We need the long member that carries one guide rail along half of a raised robot track. Take the rail's line and the member's mid-length as datum. On top it carries a 120 mm wide rail seat, centred on the rail line, and a cover strip standing 77 to 87 mm outboard. Four legs, cut to suit, support it at ±540 and ±1,620 mm. Welded flanges close both ends; their inner faces are 4,160 mm apart. The worst load is 31 kN down, midway between two legs, and the sag there should stay under 0.2 mm. The finished weldment is stress-relieved at 600 °C, then painted, and works among chips and coolant mist. 160 a year.

Sag decides this part, not strength. Sawn S235 square tube, 200 × 200 × 8, sags FL³/48EI = 0.11 mm under 31 kN on a 1,080 mm span, at about 23 MPa. A 150 × 8 tube would sag 0.27 mm, and its edge at 75 mm would leave the cover strip standing on air. On the 200 tube, drawn with 16 mm corners, the flat top reaches 84 mm out, so the strip bears on 7 of its 10 mm. EN 10219 allows corners of up to 24 mm at this wall, though. The flat then ends at 76 mm, and the strip touches only along its inner edge, with a gap of up to 2.7 mm under the outer one. The weld must fill that gap, flush with the strip's outer face.

Square tube needs only a saw cut at 4,160 mm and one drilled hole, and gives flat faces for everything that is welded on, except under the cover strip and at the legs' outer walls, which meet the rounded corners. The flanges seal both ends, so a 6 mm vent in the underside at mid-length lets gas out during welding and in the furnace. Underneath, it keeps coolant from running in.

CAD program (build123d, mm):

```python
"""Beam. Its length runs along z from mid-length, its top faces +y, and the rail's line lies above its axis."""

from collections import namedtuple
from build123d import *

SECTION = 4200
BEAM = 200
BEAM_WALL = 8
FLANGE_T = 20
VENT = 6  # lets the welding gas out of each closed tube
BEAM_L = SECTION - 2 * FLANGE_T
BACK = (0, 1, 0)
THREAD_PITCH = {3: 0.5, 4: 0.7, 5: 0.8, 6: 1, 8: 1.25, 10: 1.5, 12: 1.75, 16: 2, 20: 2.5, 24: 3}


def rod(start, way, d, length):
    return Solid.make_cylinder(d / 2, length, Plane(origin=start, z_dir=way))


def tube(size, wall, length):
    """Square hollow section (EN 10219) along z, about its middle."""
    with BuildPart() as part:
        with BuildSketch():
            RectangleRounded(size, size, 2 * wall)
            RectangleRounded(size - 2 * wall, size - 2 * wall, wall, mode=Mode.SUBTRACT)
        extrude(amount=length / 2, both=True)
    return part.part


Bore = namedtuple("Bore", "at way d depth kind blind", defaults=("drill", False))


def drilled(hole):
    """Diameter and depth that the drill leaves."""
    if hole.kind == "tap":
        return round(hole.d - THREAD_PITCH[hole.d] + 0.01, 1), hole.depth + 3 * THREAD_PITCH[hole.d] * hole.blind
    if hole.kind == "ream":
        return round(hole.d) - (0.2 if hole.d < 13 else 0.5), hole.depth + 0.5 * hole.blind
    return hole.d, hole.depth


def bores(holes):
    """What a list of holes takes away."""
    cuts = []
    for hole in holes:
        cut = rod(hole.at, hole.way, hole.d, hole.depth)
        if hole.blind:
            d, depth = drilled(hole)
            point = Solid.make_cone(d / 2, 0, 0.3 * d, Plane(origin=Vector(hole.at) + Vector(hole.way) * depth, z_dir=hole.way))
            cut = cut.fuse(rod(hole.at, hole.way, d, depth), point)
        cuts.append(cut)
    return cuts


BEAM_HOLES = [Bore((0, -BEAM / 2, 0), BACK, VENT, BEAM_WALL)]

with BuildPart() as beam:
    add(tube(BEAM, BEAM_WALL, BEAM_L))
    add(bores(BEAM_HOLES), mode=Mode.SUBTRACT)

result = beam.part
```
